On top of a motor's frame, the power receptacle needs a housing that lifts it clear and covers the place where the leads come out. The receptacle must be replaceable while the housing stays on the frame.

Zero is the receptacle's axis on the frame's flat top; rearward is positive. The frame has M3 threads on a 31.75 mm square round zero, and two more at +27.2, 19 mm either side. Leads of 3.4 mm come up through a slot, 24 mm wide and 8.5 mm from front to rear, centred at +17.3. An earth screw at +6, 14.5 mm to one side, stands 4.4 mm high. The frame ends at +32.5.

The receptacle has a 41.3 mm square flange with holes on the same 31.75 mm square, and a 31.7 mm barrel. With its solder cups it reaches 14 mm below the flange. The leads need room to bend below the cups. Keep the housing under 42 mm high. IP67, gaskets on both faces, cut from 1 mm rubber and squeezed to 0.8 mm. 10,000 a year.

The box is a die casting in A380: a plain cup, open below, that draws straight off its core and needs no slides. The roof is 3 mm thick; the walls thin with their draft from 3 mm at the base to 2.8 mm under the roof.

It is 47.5 mm square at the base and 29 mm high. With both gaskets in place, that leaves 16.6 mm between the solder cups and the frame, enough for the leads to bend above the earth screw. The roof's hole narrows with its draft from 33 to 32.5 mm at the top, where it clears the barrel by 0.4 mm all round.

The receptacle's four long screws run through posts in the corners into the frame, so they clamp receptacle, box and both gaskets at once. A 3 mm foot reaches back to +32 and has two short screws of its own. These hold the box when the receptacle is off. The gasket under the foot also seals behind the leads' slot, whose rear edge lies 0.8 mm under the box's wall.

The long screw holes are cored from both ends and then drilled through. Top and bottom are milled flat for the gaskets, and the box is painted. Toothed washers under the foot screws bite through the paint and bond the box to the earthed frame; they must not be left out.

CAD program (CadQuery, mm):

```python
"""Terminal box. z = 0 is its underside, on the gasket; y points forward, so the foot lies at -y."""

import cadquery as cq

STOCK = 0.6  # left on faces that are machined
CORE_DRAFT = 2.5
POCKET_DRAFT = 5
BOX = 47.5
BOX_H = 29
BOX_WALL = 3
BOX_HOLE = 33
BOX_SCREW_CORE = 3.9
FOOT_END, FOOT_T, FOOT_SCREWS = 32, 3, (38, 27.2)
POWER_SHELL = (34.92, 41.3, 31.75, 31.7)  # MS3102A22-22P, 1 3/8-18
THREADS = {3: (0.5, 2.5, 3.4), 4: (0.7, 3.3, 4.5), 8: (1.25, 6.8, 9), 12: (1.75, 10.2, 13.5)}


def square_of(pitch):
    return [(x * pitch / 2, y * pitch / 2) for x, y in ((1, 1), (-1, 1), (-1, -1), (1, -1))]


def oblong(width, depth, radius):
    return cq.Sketch().rect(width, depth).vertices().fillet(radius)


FOOT_HOLES = [(side * FOOT_SCREWS[0] / 2, -FOOT_SCREWS[1]) for side in (-1, 1)]


def posted_square(side, pitch, post):
    """A square room with a post in each corner, round the receptacle's screws."""
    inner = side / 2 - 0.01
    return (
        cq.Sketch()
        .rect(side, side)
        .push(square_of(pitch + 15 - post))
        .rect(15, 15, mode="s")
        .reset()
        .vertices(cq.selectors.BoxSelector((-inner, -inner, -1), (inner, inner, 1)))
        .fillet(post / 2)
        .reset()
        .vertices(">X or <X or >Y or <Y")
        .fillet(1.5)
        .reset()
    )


def box_casting():
    foot = (
        cq.Workplane("XY", origin=(0, -FOOT_END / 2, -STOCK))
        .placeSketch(oblong(BOX, FOOT_END, 3))
        .extrude(FOOT_T + STOCK, taper=CORE_DRAFT)
    )
    room = (
        cq.Workplane("XY", origin=(0, 0, -STOCK))
        .placeSketch(posted_square(BOX - 2 * BOX_WALL, POWER_SHELL[2], 7))
        .extrude(BOX_H - BOX_WALL + STOCK, taper=2)
    )
    opening = (
        cq.Workplane("XY", origin=(0, 0, BOX_H - BOX_WALL))
        .circle(BOX_HOLE / 2)
        .extrude(BOX_WALL + STOCK, taper=POCKET_DRAFT)
    )
    # The screw holes are cored from both ends, and drilled through
    cores = (
        cq.Workplane("XY", origin=(0, 0, -STOCK))
        .pushPoints(square_of(POWER_SHELL[2]))
        .circle(BOX_SCREW_CORE / 2)
        .extrude(11, taper=CORE_DRAFT)
    )
    return (
        cq.Workplane("XY", origin=(0, 0, -STOCK))
        .placeSketch(oblong(BOX, BOX, 3))
        .extrude(BOX_H + 2 * STOCK, taper=CORE_DRAFT)
        .union(foot)
        .cut(room)
        .cut(opening)
        .cut(cores)
        .cut(cores.mirror("XY", (0, 0, BOX_H / 2)))
    )


machined = cq.Workplane("XY").box(3 * BOX, 3 * BOX, BOX_H, centered=(True, True, False))
holes = (
    cq.Workplane("XY", origin=(0, 0, -STOCK))
    .pushPoints(square_of(POWER_SHELL[2]) + FOOT_HOLES)
    .circle(THREADS[3][2] / 2)
    .extrude(BOX_H + 2 * STOCK)
)

result = box_casting().intersect(machined).cut(holes)
```
